This is the connector box at a crawler's tail, hosed down and rated IP66. From its M5 mounting knob's axis, across and up on the front face: a 4 mm dowel at (−13, −3), and four M12 × 1 sockets at (39, 18), (78.5, 18), (49, −1) and (68.5, −1), reaching 10 mm in. An M12 stop switch, 18 mm deep, enters from above at 15 mm across and 24 mm behind the front, its seat 14 mm up. An 8 mm lid closes the rear. On it, centred at (58.8, −1), a 48 × 18 mm board with its plugs stands 17.4 mm inward, and needs at least 5 mm for wires before the sockets. Over the box, between the upper sockets, pass a 6 mm tube and two 3.5 mm leads. The cable pulls 100 N on the lid. We build 100 a year.

Depth comes first: 10 mm of socket, 17.4 mm of board and 6.6 mm for wires make 34 mm. At 100 a year the body is milled from 6061-T6, hollowed from the rear, then painted.

The front wall is 6 mm, for six turns of the sockets' thread. The side walls are mostly 3 mm. That just holds the lid's seal: 0.7 mm of land, a 1.3 mm groove for a 1 mm O-ring, and 1 mm outside it. The top is about 5 mm thick under the stop switch.

Two round lobes of 12 mm radius rise round the upper sockets only, so the rest stays low. A bridge between them has a channel 15.5 mm wide, enough for tube and leads side by side (13 mm).

The knob passes through solid metal outside the sealed room, so its hole needs no seal. Four M3 threads take screws from the lid, and two long screws come through from the front, all outside the O-ring.

The part in CadQuery (millimetres):

```python
"""Breakout body. x runs across, y to the rear and z up; the knob's axis lies at x = -72, z = 38, and the front face at y = 160."""

import math
import cadquery as cq

PITCH = {2: 0.4, 2.5: 0.45, 3: 0.5, 4: 0.7, 5: 0.8, 6: 1, 7: 0.5, 8: 1.25, 12: 1, 16: 1.5}  # ISO metric; M7, M12 and M16 are fine
CLEAR = {2: 2.4, 2.5: 2.9, 3: 3.4, 4: 4.5, 5: 5.5}
SLIP = 0.03
POD_TOP = 81
GROOVES, LAND = {1: (1.3, 0.75), 1.5: (2.1, 1.15)}, 0.7  # width and depth for each cord: a quarter squeezed, 80% filled at most
BREAKOUT_Y = (160, 194)
BREAKOUT_X, BREAKOUT_Z = (-90, -45, 18.5), (24, 52)
LOBES = [(-33, 56), (6.5, 56)]
LOBE_R = 12
VALLEY_Z = 50
SOCKETS = [*LOBES, (-23, 37), (-3.5, 37)]  # the upper two, then the lower two
STOP_BUTTON = (-57, 184)
MOUNT_KNOB = (-72, 38)
LID_SCREWS = [(-86.5, 27.5), (-86.5, 48.5), (-44, 27.5), (-44, 47.5)]  # from behind
LONG_SCREWS = [(15, 27.5), (19, 61.5)]  # from the front
MOUNT_DOWEL = (-85, 35)


def at_y(y):
    """Workplane in x and z; it is extruded toward the front."""
    return cq.Workplane("XZ", origin=(0, y, 0))


def round_corners(prism, corners, r):
    """Rounds the edges along y that stand at the given corners."""

    def at_corner(edge):
        p = edge.Center()
        return any(math.hypot(p.x - x, p.z - z) < 0.01 for x, z in corners)

    return prism.edges("|Y").filter(at_corner).fillet(r)


def holes(y, points, d, depth):
    """Plain holes along y; a positive depth runs toward the front."""
    return at_y(y).pushPoints(points).circle(d / 2).extrude(depth)


def tapped(d, depth):
    """A blind thread down -y from the origin, with its core hole drilled three pitches deeper."""
    core = round((d - PITCH[d]) * 20) / 20 / 2
    reach = depth + 3 * PITCH[d]
    tip = reach + core / math.tan(math.radians(59))
    return (
        cq.Workplane("XY")
        .polyline([(0, 0), (d / 2, 0), (d / 2, -depth), (core, -depth), (core, -reach), (0, -tip)])
        .close()
        .revolve(360, (0, 0, 0), (0, 1, 0))
    )


def seal_groove(room, cord):
    width, depth = GROOVES[cord]
    outline = room.faces(">Y").val().outerWire()
    near, far = outline.offset2D(LAND)[0], outline.offset2D(LAND + width)[0]
    return cq.Workplane(obj=cq.Solid.extrudeLinear(far, [near], cq.Vector(0, -depth, 0)))


def breakout_block(y, length):
    (x1, z1), (x2, z2) = LOBES
    left, step, right = BREAKOUT_X
    low, high = BREAKOUT_Z
    x, z = LONG_SCREWS[1]  # an ear for the upper screw
    ear_x, ear_low, ear_high = x + 3.5, z - 4, z + 3.5
    ear_end = x2 + math.sqrt(LOBE_R**2 - (ear_high - z2) ** 2)
    block = (
        at_y(y)
        .moveTo(left, low)
        .lineTo(right, low)
        .lineTo(right, 48)
        .lineTo(ear_x, ear_low)
        .lineTo(ear_x, ear_high)
        .lineTo(ear_end, ear_high)
        .threePointArc((x2, z2 + LOBE_R), (x2 - LOBE_R, z2))
        .lineTo(x2 - LOBE_R, VALLEY_Z)
        .lineTo(x1 + LOBE_R, VALLEY_Z)
        .lineTo(x1 + LOBE_R, z1)
        .threePointArc((x1, z1 + LOBE_R), (step, z1))
        .lineTo(step, high)
        .lineTo(left, high)
        .close()
        .extrude(length)
    )
    hollow = [(right, 48), (ear_end, ear_high), (x2 - LOBE_R, VALLEY_Z), (x1 + LOBE_R, VALLEY_Z), (step, high)]
    sharp = [(left, low), (right, low), (ear_x, ear_low), (ear_x, ear_high), (left, high)]
    return round_corners(round_corners(block, hollow, 3.2), sharp, 3)


def breakout_room(y, length):
    inset, boss = 3, 4.5
    (x1, z1), (x2, z2) = LOBES
    r = LOBE_R - inset
    left, step, right = MOUNT_KNOB[0] + 6.5, BREAKOUT_X[1] + inset, BREAKOUT_X[2] - inset
    low, high, valley = BREAKOUT_Z[0] + inset, BREAKOUT_Z[1] - 1.7 * inset, VALLEY_Z - inset

    # where the walls meet the bosses of the screws
    (ax, az), (bx, bz), (cx, cz) = *LID_SCREWS[2:], LONG_SCREWS[0]
    a = math.sqrt(boss**2 - (low - az) ** 2)
    a1, a2 = (ax - a, low), (ax + a, low)
    b1 = (step, bz + math.sqrt(boss**2 - (step - bx) ** 2))
    b2 = (bx - math.sqrt(boss**2 - (high - bz) ** 2), high)
    c1 = (cx - math.sqrt(boss**2 - (low - cz) ** 2), low)
    c2 = (right, cz + math.sqrt(boss**2 - (right - cx) ** 2))
    c = boss * math.sqrt(0.5)

    room = (
        at_y(y)
        .moveTo(left, low)
        .lineTo(*a1)
        .threePointArc((ax, az + boss), a2)
        .lineTo(*c1)
        .threePointArc((cx - c, cz + c), c2)
        .lineTo(right, z2)
        .threePointArc((x2, z2 + r), (x2 - r, z2))
        .lineTo(x2 - r, valley)
        .lineTo(x1 + r, valley)
        .lineTo(x1 + r, z1)
        .threePointArc((x1, z1 + r), (step, z1))
        .lineTo(*b1)
        .threePointArc((bx, bz - boss), b2)
        .lineTo(left, high)
        .close()
        .extrude(length)
    )
    room = round_corners(room, [(x2 - r, valley), (x1 + r, valley)], 3.2)
    return round_corners(room, [(left, low), a1, a2, c1, c2, b1, b2, (left, high)], 5.2)


front, back = BREAKOUT_Y
room = breakout_room(back, back - front - 6)
body = breakout_block(back, back - front)

# the bridge that the tube and the two leads lie on
left, right = LOBES[0][0], LOBES[1][0]
low, high = VALLEY_Z - 1, LOBES[0][1]
bridge = at_y(front + 17).center((left + right) / 2, (low + high) / 2).rect(right - left, high - low).extrude(6)
dip = (
    at_y(front + 17)
    .center((left + right) / 2, (high - 3.2 + POD_TOP) / 2)
    .rect(right - left - 2 * LOBE_R, POD_TOP - high + 3.2)
    .extrude(6)
    .edges("|Y")
    .fillet(3.2)
)
body = body.union(bridge.cut(dip))

body = body.cut(room)
body = body.cut(seal_groove(room, 1))
body = body.cut(holes(front, SOCKETS, 12, -6))
body = body.cut(cq.Workplane("XY", origin=(0, 0, BREAKOUT_Z[1])).pushPoints([STOP_BUTTON]).circle(6).extrude(-7))
for x, z in LID_SCREWS:
    body = body.cut(tapped(3, 9).translate((x, back, z)))
body = body.cut(holes(back, LONG_SCREWS, CLEAR[3], back - front))
body = body.cut(holes(front, [MOUNT_KNOB], CLEAR[5], front - back))
body = body.cut(holes(front, [MOUNT_DOWEL], 4 + SLIP, -6))

result = body
```
